Design the bone between two joints of a robot finger. Ten per robot make 2,000 a year. A servo sits in each joint. Measure from the upper joint's axis toward the fingertip.

- Upper servo: its output turns this part. It is 11 mm across, with end faces 11 mm apart. On each face is a key, 3.2 mm wide and 10 long over its round ends, lying along the finger and standing 1.5 mm proud, and one M2 thread 4 mm off the axis. Seen from the back with the tip down, it lies toward the back on the right face and toward the palm on the left. The servo's case is 10 mm wide with a 7 mm end radius.
- Lower servo: this part carries its case, 10 mm wide and 14 deep. Its axis is at 45 mm, its tail at 18. M2 threads in its back are at 22 and 28 mm. The next link's round end turns on a 7 mm radius there.
- A slip-on sleeve catches with a 2.2 mm stud on each side, at 14 mm.

Peak torque is 1.2 N m. Leads need room between the servos.

Two cheeks and a back form a channel, open toward the palm. The upper servo's output fits between the cheeks, and the lower servo lies in the channel, screwed through the back. Between them the channel stays free for the leads.

The keys carry the torque. Their slots open at the top with a flared mouth, so the link slides on along the finger; the countersunk M2 screws only keep it there. At 1.2 N m each key takes half. Its flanks are straight for 10 - 3.2 = 6.8 mm, so the peak pressure is 6 x 600 / (1.5 x 6.8²) = 52 MPa, about a tenth of 7075's yield strength.

Cheeks are 2 mm thick and the back 2.5 mm, so the link is only 15 mm wide. It ends at 36 mm, 2 mm short of the next link's swing. A 2.4 mm hole in each cheek catches the sleeve.

It is milled from 7075. Both cheeks and the back's countersunk holes are worked from outside, then the channel from the open side. The back's upper edge meets the cheeks in two corners of 2 mm radius, as that cutter can't make sharp ones. Nothing touches them there. At 2,000 a year a casting tool would hardly pay, as the slots would still need milling.

The part in OpenSCAD (millimetres):

```openscad
// Finger link. The upper joint's axis is the y axis; the fingertip lies toward -z, the back toward +x.

$fn = 96;
eps = 0.01;

PHALANX = 45;
SCREW = 2;
CLEARANCE = 2.4;
SUNK_HEAD = 2.24;  // ISO 10642, times the thread

SERVO_R = 7;
SERVO_HOLES = [17, 23];
CHEEK_IN = 5.5;
CHEEK_OUT = 7.5;
LINK_FLOOR = 2.5;
LINK_END = -36;
KEY = 3.2;
KEY_LENGTH = 10;
PIP_HOLE = 2.4;
FINGER_PIPS = -14;

// A clearance hole with its countersink; the head is flush at z = 0.
module clearance(grip) {
    r = CLEARANCE / 2;
    head = SUNK_HEAD * SCREW / 2;
    rotate_extrude()
        polygon([[0, eps], [head, eps], [head, 0], [r, r - head], [r, -grip - eps], [0, -grip - eps]]);
}

module fork_outline(end, back) {
    hull() {
        translate([-SERVO_R, end]) square([back + SERVO_R, -end]);
        circle(SERVO_R);
        translate([back - SERVO_R, 0]) circle(SERVO_R);
    }
}

module fork_gap(r = 2) {
    bottom = -SERVO_R - 1.5 + r;
    hull() {
        for (a = [-1, 1])
            translate([a * (CHEEK_IN - r), bottom]) circle(r);
        translate([-CHEEK_IN, bottom]) square([2 * CHEEK_IN, 12 - bottom]);
    }
}

module key_slot() {
    r = KEY / 2;
    mouth = SERVO_R - 1;
    bottom = -KEY_LENGTH / 2 + r;
    translate([0, bottom]) circle(r);
    polygon([
        [r, bottom], [r, mouth], [r + 1, mouth + 2],
        [-r - 1, mouth + 2], [-r, mouth], [-r, bottom]
    ]);
}

// The two cheeks that take a servo's output. Its keys slide into their slots and carry the torque; the screws only keep them there.
module finger_fork(end, back = SERVO_R) {
    difference() {
        rotate([90, 0, 0])
            linear_extrude(2 * CHEEK_OUT, center = true) fork_outline(end, back);
        // the cutter leaves its radius where the back begins
        rotate([90, 0, 90])
            linear_extrude(24, center = true) fork_gap();
        rotate([90, 0, 0])
            linear_extrude(2 * (CHEEK_OUT + eps), center = true) key_slot();
        for (a = [-1, 1])
            translate([a * 4, a * CHEEK_OUT, 0])
                rotate([-90 * a, 0, 0]) clearance(CHEEK_OUT - CHEEK_IN);
    }
}

difference() {
    finger_fork(LINK_END, SERVO_R + LINK_FLOOR);
    translate([-SERVO_R - eps, -CHEEK_IN, LINK_END - eps])
        cube([2 * SERVO_R + eps, 2 * CHEEK_IN, -LINK_END + eps]);
    for (z = SERVO_HOLES)
        translate([SERVO_R + LINK_FLOOR, 0, z - PHALANX])
            rotate([0, 90, 0]) clearance(LINK_FLOOR);
    translate([0, 0, FINGER_PIPS])
        rotate([90, 0, 0])
            cylinder(d = PIP_HOLE, h = 2 * (CHEEK_OUT + eps), center = true);
}
```
